The lower legs of a jumping jack puppet dangle from its knees and swing freely as the thighs move. Each hangs on an M3 screw, in a gap of 3.3 mm between the screw's 5.7 mm head and a nut, and must never bind there. With both legs down the knees come as close as 55 mm, so nothing on a shin may reach further than 50 mm from its screw or it could catch on the other knee. It ends in a foot that points outward. The puppet is used indoors, has a left and a right leg, and 40 shins are needed a year.

Forty a year of one shape is simpler than twenty each of two, so I keep the shin free of anything that has a front or a back. There is no countersink and no step; turned over, the right shin is the left one.

It is routed from 3 mm PVC sheet, which leaves 0.3 mm of end play in the 3.3 mm gap. The hole is 3.6 mm on a 3 mm screw. That is sloppy for a bearing, but the shin has only its own small inertia to swing it, and the 5.7 mm head still overlaps the hole by at least 0.7 mm all round.

The foot sets the reach. Its toe is the furthest point, and with a 5 mm corner radius it lies 46 mm from the screw, inside the 50 allowed. The corner where the leg meets the top of the foot has a 1.2 mm radius, which a 2 mm cutter can follow.

The part in build123d (millimetres):

```python
"""Shin."""

from build123d import *

SHEET = 3
KNEE_HOLE = 3.6
ROUTED_R = 1.2  # inside corners keep the cutter's radius
SHIN_CORNERS = [(-5.7, 5.5, 5.5), (-7, -13, 25), (-3.2, -27, 12), (-6.5, -38, 2.5), (12, -35.3, 60), (28.5, -37, 5),
                (33, -30, 5), (26, -23, 10), (6.5, -21.5, ROUTED_R), (9.7, 5.5, 7.5)]


def outline(corners):
    """A face with straight sides and a radius at each corner."""
    with BuildSketch() as face:
        with BuildLine():
            FilletPolyline([(x, y) for x, y, _ in corners], radius=[r for _, _, r in corners], close=True)
        make_face()
    return face.sketch


with BuildPart() as shin:
    extrude(outline(SHIN_CORNERS), amount=SHEET, dir=(0, 0, 1))
    Hole(KNEE_HOLE / 2)

result = shin.part
```
